This floor of a bench centrifuge (20,000 a year, wetted by spills at the front) carries 0.25 kg of motor and rotor on three 10 mm rubber buffers with M3 threads, seated 39 mm over the bench at radius 28 from the rotor axis, 60, 180 and 300° from the front. In front of the axis it also carries a circuit board (holes 35.5 mm forward and 30 to each side, underside 30 high), a 46 mm wide latch plate (underside 17 high, with slots 9.1 long centred 60.5 forward at rest and 14 to each side) that slides 3 mm back against a 5 N spring (5.5 across, centred 20 high, its fixed end 32.5 forward), and a lifting cap with an 8 mm square bore, 57.5 forward, whose roof sinks from 54 to 46 over a 4.6 mm spring. The housing (inside 80 mm forward, 77.7 sideways, 68 back) meets it at four 6 mm bosses, 46 high at radius 65, ±40 and ±130°; three feet with 5 mm necks enter at radius 68, 0 and ±140°. Two 1.4 mm leads to the board are held 37 mm to the right of the axis and 8 behind it.

So many supports at different heights call for one moulding, and ABS is stiff enough for loads of a few newtons. A two-plate mould forms it, with posts drafted 0.6°.

The floor is 2 mm thick. The posts for buffers and case screws are hollow from below with 2 mm walls, which avoids sink marks and lets the screws go up inside them. Cups 2 mm deep on the four outer posts locate the housing's bosses. Ribs about 1.5 mm thick tie the buffer posts together and out to the case screws.

The lifting cap slides on a 7.8 mm square tower, with a drafted bore for its spring, 5.1 mm across at the spring's seat. Two round posts guide the latch by its slots and stop it at both ends.

A dam 50 mm in front of the axis keeps spills in a front bay, where four slots drain it. The underside has a ring of round studs.

The model, in CadQuery:

```python
"""Base."""

from math import cos, radians, sin, tan
import cadquery as cq

WALL, DRAFT, FINE_DRAFT, PLAY = 2.2, 1, 0.6, 0.25
SKIRT = [(82.2, 5), (80.7, 30), (76.7, 56)]
SIDE_X, SIDE_R = 80, 96  # the flatter arch on each side
REAR_Y = 70.3
LATCH_END = -41
LATCH_Z = 17
LATCH_T = 2.5
LATCH_W = 46
GUIDES = [(-14, -59), (14, -59)]
SPRING_D = 5.5
SPRING_L = 15.5
SPRING_Z = 20
SPRING_Y = -48
PLUNGER_Y = -57.5
PLUNGER_ROOF = 54
LIFT = 8
TOWER_W, TOWER_Z, TOWER_BORE = 7.8, PLUNGER_ROOF - LIFT, 5.1
LIFT_SPRING_L = 24
LIFT_SPRING_Z = PLUNGER_ROOF - LIFT_SPRING_L
BASE_Z, FLOOR_Z, BASE_R = 6.3, 8.3, 75
RING_R = 68
STUD_R = 3.7
STUD_Z = 5.5
STUD_PITCH = 10
FOOT_NECK = 5
FOOT_ANGLES, SCREW_ANGLES = (0, 140, -140), (40, -40, 130, -130)
SCREW_R = 65
JOINT_Z = 46
BOSS_D = 6
PILOT_D = 2.3
RIB = 1.4
RIB_Z = 14.2
DAM_Y, DRAIN_ANGLES = -50, (-25, -15, 15, 25)  # the front bay that catches spills
FLANGE_Z = 54
MOUNT_R = 28
MOUNT_H = 15
SCREW_HOLE = 3.4
MOUNT_Z = FLANGE_Z - MOUNT_H
BOARD_Y = -35.5
BOARD_Z = 30
BOARD_HOLE_X = 30
WIRE_FORK = (37, 8)


def ring(radius, angle):
    return radius * sin(radians(angle)), -radius * cos(radians(angle))


def flat(y, lean):
    """A rear face that stands on the floor at y and leans forward; its normal points back."""
    return cq.Plane(origin=(0, y, 0), xDir=(-1, 0, 0), normal=(0, cos(radians(lean)), sin(radians(lean))))


def spread(height):
    """How far a finely drafted wall moves out over a height."""
    return height * tan(radians(FINE_DRAFT))


def post(d, top, foot):
    """A drafted round post, d across at its top."""
    return cq.Solid.makeCone(d / 2 + spread(top - foot), d / 2, top - foot, cq.Vector(0, 0, foot))


def pilot(depth):
    """A cored hole for a 2.9 thread-forming screw, from z = 0 down."""
    taper = spread(depth / 2)
    return cq.Solid.makeCone(PILOT_D / 2 - taper, PILOT_D / 2 + taper, depth, cq.Vector(0, 0, -depth))


def place(solid, places, z=0):
    """Copies of a solid at several places."""
    return cq.Workplane("XY", origin=(0, 0, z)).pushPoints(places).eachpoint(lambda loc: solid.moved(loc))


REAR = flat(REAR_Y, DRAFT)
SCREWS = [ring(SCREW_R, a) for a in SCREW_ANGLES]
FEET = [ring(RING_R, a) for a in FOOT_ANGLES]
STUDS = [ring(RING_R, a) for a in range(-150, 151, STUD_PITCH) if a not in FOOT_ANGLES + SCREW_ANGLES]
MOUNTS = [ring(MOUNT_R, a) for a in (60, 180, 300)]
BOARD_POSTS = [(-BOARD_HOLE_X, BOARD_Y), (BOARD_HOLE_X, BOARD_Y)]
POSTS = [(GUIDES, LATCH_Z + LATCH_T + PLAY, 11.3), (BOARD_POSTS, BOARD_Z, 10)]  # places, top, hole depth


def skirt(inset):
    start, middle, end = [(r - inset, z) for r, z in SKIRT]
    form = (
        cq.Workplane("XZ")
        .moveTo(*start)
        .threePointArc(middle, end)
        .lineTo(end[0] - 1, end[1] + 4)
        .lineTo(0, 60)
        .lineTo(0, start[1])
        .close()
        .revolve(360, (0, 0), (0, 1))
    )
    arch = cq.Workplane(obj=cq.Solid.makeCone(SIDE_R - inset, SIDE_R - inset - 1, 65)).rotate((0, 0, 0), (0, 0, 1), 90)
    for side in (1, -1):
        form = form.intersect(arch.translate((side * (SIDE_X - SIDE_R), 0, 0)))
    return form.cut(cq.Workplane(REAR).workplane(offset=-inset).rect(300, 300).extrude(100))


def tower(top, foot):
    """The base's square post for the plunger."""
    grow = spread(top - foot)
    upper = cq.Sketch().rect(TOWER_W, TOWER_W).vertices().fillet(1.5).reset()
    lower = cq.Sketch().rect(TOWER_W + 2 * grow, TOWER_W + 2 * grow).vertices().fillet(1.5 + grow).reset()
    return (
        cq.Workplane("XY", origin=(0, PLUNGER_Y, foot))
        .placeSketch(lower, upper.moved(cq.Location(cq.Vector(0, 0, top - foot))))
        .loft()
    )


def rib(at, size, top):
    """A drafted rib from inside the floor, with its size measured at its top."""
    foot = BASE_Z + 1
    grow = 2 * spread(top - foot)
    return (
        cq.Workplane("XY", origin=(at[0], at[1], foot))
        .rect(size[0] + grow, size[1] + grow)
        .workplane(offset=top - foot)
        .rect(*size)
        .loft()
    )


def pedestals(inset, foot):
    """The bores of the base's hollow posts or, with an inset, the posts themselves."""
    kinds = (SCREWS, 6.6, JOINT_Z), (MOUNTS, 7.4, MOUNT_Z), (BOARD_POSTS, 3.6, BOARD_Z - 10)
    return [
        post(d + 2 * inset, top - 2 + inset, foot).moved(cq.Location(cq.Vector(x, y, 0)))
        for places, d, top in kinds
        for x, y in places
    ]


# Posts, latch rails and the spring's seat
base = tower(TOWER_Z, BASE_Z + 1)
for pedestal in pedestals(2, BASE_Z):
    base = base.union(pedestal)
# cups that locate the housing's bosses
base = base.union(place(cq.Solid.makeCone(BOSS_D / 2 + 1.9, BOSS_D / 2 + 1.8, 2), SCREWS, JOINT_Z))
base = base.cut(place(cq.Solid.makeCone(BOSS_D / 2 + 0.15, BOSS_D / 2 + 0.7, 2), SCREWS, JOINT_Z))
for places, top, depth in POSTS:
    base = base.union(place(post(BOSS_D, top, top - depth - 0.5), places))
seat, cheek = SPRING_Y + SPRING_L, SPRING_D / 2 + PLAY + RIB / 2
ribs = [((x, LATCH_END - 13), (RIB, 26), LATCH_Z) for x in (-8, 8)]
ribs += [((side * ((LATCH_W + RIB) / 2 + PLAY), LATCH_END - 9), (RIB, 21), LATCH_Z + LATCH_T) for side in (1, -1)]
ribs += [((x, seat - 2), (RIB, 6), top) for x, top in ((-cheek, SPRING_Z + 2), (0, SPRING_Z - SPRING_D / 2), (cheek, SPRING_Z + 2))]
ribs += [((0, seat + 1), (2 * cheek + RIB + 1, 2), SPRING_Z + 3)]
ribs += [((WIRE_FORK[0] + side * 2.3, WIRE_FORK[1]), (3, RIB), RIB_Z + 3) for side in (1, -1)]
ribs += [((0, DAM_Y), (2 * BASE_R, RIB), RIB_Z)]  # dam against spills
for at, size, top in ribs:
    base = base.union(rib(at, size, top))

# Ribs that carry the motor's posts out to the case screws
half = (RIB + 0.2) / 2
half_top = half - spread(RIB_Z - BASE_Z - 1)
base = base.union(
    cq.Workplane("XZ")
    .polyline([
        (MOUNT_R - half, BASE_Z + 1),
        (MOUNT_R + half, BASE_Z + 1),
        (MOUNT_R + half_top, RIB_Z),
        (MOUNT_R - half_top, RIB_Z),
    ])
    .close()
    .revolve(360, (0, 0), (0, 1))
)
spoke = rib((0, -(MOUNT_R + SCREW_R) / 2), (RIB, SCREW_R - MOUNT_R), RIB_Z)
for angle in SCREW_ANGLES:
    base = base.union(spoke.rotate((0, 0, 0), (0, 0, 1), angle))

floor = (
    cq.Workplane("XZ")
    .polyline([
        (0, BASE_Z), (BASE_R, BASE_Z), (BASE_R + 0.8, 7.8), (82, 7.8),
        (82, 9.8), (BASE_R - 0.4, 9.8), (BASE_R - 1.2, FLOOR_Z), (0, FLOOR_Z),
    ])
    .close()
    .revolve(360, (0, 0), (0, 1))
)
base = base.union(floor).intersect(skirt(WALL + PLAY))

studs = cq.Workplane("XY", origin=(0, 0, STUD_Z)).pushPoints(STUDS)
base = base.union(studs.sphere(STUD_R, angle2=0, combine=False))
base = base.union(studs.circle(STUD_R).extrude(1))
base = base.cut(place(cq.Solid.makeCone(1.5, 1.9, 5), STUDS, STUD_Z - 1.5))

for bore in pedestals(0, BASE_Z - 1):
    base = base.cut(cq.Workplane(obj=bore))
base = base.cut(place(post(TOWER_BORE, LIFT_SPRING_Z - 2, BASE_Z - 1), [(0, PLUNGER_Y)]))
spring_bore = cq.Solid.makeCone(TOWER_BORE / 2, TOWER_BORE / 2 + spread(LIFT_SPRING_L), LIFT_SPRING_L)
base = base.cut(place(spring_bore, [(0, PLUNGER_Y)], LIFT_SPRING_Z))
for places, top, depth in POSTS:
    base = base.cut(place(pilot(depth), places, top))
for places, top, d in ((SCREWS, JOINT_Z, 3.2), (MOUNTS, MOUNT_Z, SCREW_HOLE), (FEET, FLOOR_Z, FOOT_NECK)):
    base = base.cut(cq.Workplane("XY", origin=(0, 0, top)).pushPoints(places).circle(d / 2).extrude(-3))

# vents
base = base.cut(cq.Workplane("XY", origin=(0, 4, BASE_Z)).rarray(100, 4.5, 2, 8).slot2D(16, 2).extrude(3))
# drains
drain = cq.Workplane("XY", origin=(0, -RING_R, BASE_Z)).slot2D(9, 2.4, 90).extrude(3)
for angle in DRAIN_ANGLES:
    base = base.cut(drain.rotate((0, 0, 0), (0, 0, 1), angle))

result = base
```
